Customers want to bolt their own brackets to the side of our robot's base without drilling the casting. Please design the piece that gives them threads.

Take the datum midway between four M12 threads in the base's upright machined face. They lie at (±56, ±24) mm, across and up, and are 22 mm deep. The face behind them is two upright pads, each reaching from 36 to 76 mm either side of the middle.

The customer's bracket is flat. It takes four M12 screws at (±24, −12) and (±24, +24), and may lie over the whole front. Allow for 50 kg hung 150 mm out from that front. Hands and hoses brush against the piece, and the floor is wet at times. We need 1,000 a year.

The bracket must lie flat over the fixing screws, so their heads have to sink. In a 30 mm plate of mild steel, 20 mm counterbores 13 deep put the 12 mm heads 1 mm below the front and leave 17 mm of steel under them.

The same thickness gives the customer 18 mm of M12 thread, one and a half diameters, in blind holes. A long screw cannot run on into the casting.

The plate is 176 by 108 mm and bears on both pads. It spans the 72 mm between them, where 50 kg hardly bends steel this thick. At least 11 mm of steel stays between a counterbore and the edge. The lower edge has a notch, 70 wide and 26 deep.

It is milled round from sawn plate, as the outline has only straight sides and plain radii. Both rims and the open hole mouths are broken by 0.5 mm for the hands, and paint keeps rust away. The two corners where the notch meets the lower edge are rounded by 3 mm, like the plate's other outer corners. Left sharp, each would have an edge 29 mm long that can cut a hand or a hose.

The part in CadQuery (millimetres):

```python
"""Side block. The origin is the middle of its back, 8 mm below the brief's datum; y points up, and z out from the base."""

import math
import cadquery as cq

PITCH = 1.75
TAP_DRILL = 10.2
CLEARANCE = 13.5
EDGE_BREAK = 0.5  # on the cut edges that a hand meets
BLOCK_SIZE, BLOCK_NOTCH = (176, 108, 30), (70, 26)
BLOCK_SUNK = 13
THREAD, THREAD_DEPTH = 12, 18


def hole_profile():
    r, depth = TAP_DRILL / 2, THREAD_DEPTH + 2 * PITCH
    point = r / math.tan(math.radians(59))
    return [
        (0, 1),
        (THREAD / 2, 1),
        (THREAD / 2, -THREAD_DEPTH),
        (r, -THREAD_DEPTH),
        (r, -depth),
        (0, -depth - point),
    ]


x, z, notch, top = BLOCK_SIZE[0] / 2, BLOCK_SIZE[1] / 2, BLOCK_NOTCH[0] / 2, BLOCK_NOTCH[1] - BLOCK_SIZE[1] / 2

block = (
    cq.Workplane("XY")
    .polyline([(-x, -z), (-notch, -z), (-notch, top), (notch, top), (notch, -z), (x, -z), (x, z), (-x, z)])
    .close()
    .extrude(BLOCK_SIZE[2])
    .edges(cq.selectors.BoxSelector((-notch - 1, top - 1, 1), (notch + 1, top + 1, BLOCK_SIZE[2] - 1)))
    .fillet(10)
    .edges("|Z and (<X or >X or <Y)")
    .fillet(3)
    .faces("<Z or >Z")
    .edges()
    .chamfer(EDGE_BREAK)
)

# screw holes and their counterbores
block = (
    block.faces(">Z")
    .workplane(origin=(0, 8, 0))
    .rarray(112, 48, 2, 2)
    .cboreHole(CLEARANCE, 20, BLOCK_SUNK)
)

# user threads
user_thread = cq.Workplane("XZ").polyline(hole_profile()).close().revolve(360, (0, 0, 0), (0, 1, 0)).val()
block = (
    block.faces(">Z")
    .workplane(origin=(0, 14, 0))
    .rarray(48, 36, 2, 2)
    .eachpoint(lambda place: user_thread.moved(place), combine="cut")
)

# mouths of the counterbores and user threads
result = (
    block.faces(">Z")
    .edges("%CIRCLE")
    .filter(lambda edge: edge.IsClosed())
    .chamfer(EDGE_BREAK)
)
```
